Please design the wheel that turns an upright toy motor's drive through a right angle and hands it on. It runs free on a 2.0 mm steel pin; distances are along the pin from the gearbox's middle plane.

The motor's pinion has 10 teeth of module 0.5. Its axis crosses ours at right angles at 7.6, and its teeth lie 6.0 to 10.0 mm from our axis. We need 34 teeth against it. On the same part, 10 teeth drive a 40-tooth wheel, shifted in 0.35, at 12.5 centres, face 5.9 to 7.4. That wheel's hub is 5.0 across.

A fixed plate at 0.8 takes the thrust; a boss at 7.75 is the other stop. The motor stalls at 3 mN m, so 10 mN m here. Greased, 100,000 a year.

The danger in a crown drive is that the wheel backs away and the teeth skip. The hub therefore runs down to 0.85, and the plate lets it retreat only 0.05 mm.

The 34 teeth stand on a disc 18.6 mm across and 1.2 thick, which clears the next gear's hub by 0.7 mm. They are straight-sided, with flanks leaning 22 degrees. Such teeth suit the pinion only near the pitch radius of 8.5 mm, so they are just 1.1 mm long, from 8.1 to 9.2.

The 10-tooth pinion grows from the same disc, from 4.4 to 7.6, and covers its wheel's whole face. It is shifted out by 0.35 for thicker roots, since it carries 10 / 2.5 = 4 N in a stall.

Moulding in PA6 makes both sets of teeth in one shot, with the gate in the plain rim and none on a tooth.

The part in CadQuery (millimetres):

```python
"""Crown wheel."""

import math
import cadquery as cq

DRAFT = 0.5
MODULE, BACKLASH = 0.5, 0.1
SHIFT = 0.35                    # out on the spur pinions and in on their wheels, so that both bear a stall
PINION = 10
CROWN = 34
GEAR_BORE = 2.05
MOTOR_Y = 7.6
WHEEL_Y = (5.9, 7.4)
MID_Y, CROWN_FLOAT = 0.8, 0.05  # the middle plate's faces, which take the crown wheels' thrust
SLANT = math.tan(math.radians(DRAFT))


def turned(profile):
    """Corners (radius, z) revolved about z."""
    return cq.Workplane("XZ").polyline(profile).close().revolve(360, (0, 0, 0), (0, 1, 0))


def gear_outline(module, teeth, backlash, z, shift=0.0):
    """Involute teeth of 20 degrees, with a gap on +x."""
    r, involute = module * teeth / 2, lambda a: math.tan(a) - a
    base, tip, root = r * math.cos(math.radians(20)), r + (1 + shift) * module, r - (1.25 - shift) * module
    start = max(base, root + 0.1 * module)
    middle = (start + tip) / 2

    def flank(radius, k, side):
        half = ((math.pi / 2 + 2 * shift * math.tan(math.radians(20))) * module - backlash) / (2 * r) + involute(math.radians(20)) - involute(math.acos(min(1, base / radius)))
        angle = (k + 0.5) * math.tau / teeth + side * half
        return radius * math.cos(angle), radius * math.sin(angle)

    wire = cq.Workplane("XY", origin=(0, 0, z)).moveTo(*flank(start, -1, 1))
    for k in range(teeth):
        wire = (
            wire.lineTo(*flank(root, k - 1, 1))
            .lineTo(*flank(root, k, -1))
            .lineTo(*flank(start, k, -1))
            .threePointArc(flank(middle, k, -1), flank(tip, k, -1))
            .lineTo(*flank(tip, k, 1))
            .threePointArc(flank(middle, k, 1), flank(start, k, 1))
        )
    return wire.close()


def teeth(count, z0, z1, shift=0.0):
    """A pinion that is shifted out keeps its full teeth; its wheel gives the backlash."""
    return gear_outline(MODULE, count, 0 if shift > 0 else BACKLASH, z0, shift).extrude(z1 - z0)


def gear_bore(z0, z1, size=0.3):
    """The bore with the lead-in at both mouths."""
    bore = GEAR_BORE / 2
    return turned([(0, z0), (bore + size, z0), (bore, z0 + size), (bore, z1 - size), (bore + size, z1), (0, z1)])


CROWN_PITCH = MOTOR_Y - MODULE * PINION / 2     # where the motor's pinion rolls on the crown
CROWN_FACE = CROWN_PITCH - 1.4 * MODULE

r, half, lean = MODULE * CROWN / 2, math.pi * MODULE / 4 - BACKLASH, math.tan(math.radians(22))
tip, root = 0.8 * MODULE, CROWN_FACE - CROWN_PITCH
bottom, back, top = MID_Y + CROWN_FLOAT, CROWN_FACE - 1.2, WHEEL_Y[1] + 0.2

tooth = (
    cq.Workplane("YZ", origin=(r - 0.4, 0, 0))
    .polyline([(side * (half - rise * lean), CROWN_PITCH + rise) for side, rise in ((1, root), (1, tip), (-1, tip), (-1, root))])
    .close()
    .extrude(1.1)
)
crown = (
    cq.Workplane("XY")
    .polarArray(0, 180 / CROWN, 360, CROWN)
    .eachpoint(lambda loc: tooth.val().moved(loc))
)

# the disc, with a hub that narrows by the draft
wheel = turned([
    (0, bottom),
    (4.6 / 2 - (back - bottom) * SLANT, bottom),
    (4.6 / 2, back),
    (r + 0.8, back),
    (r + 0.8, CROWN_FACE),
    (0, CROWN_FACE),
])

result = (
    wheel
    .union(teeth(PINION, CROWN_FACE, top, SHIFT))
    .union(crown)
    .cut(gear_bore(bottom, top))
)
```
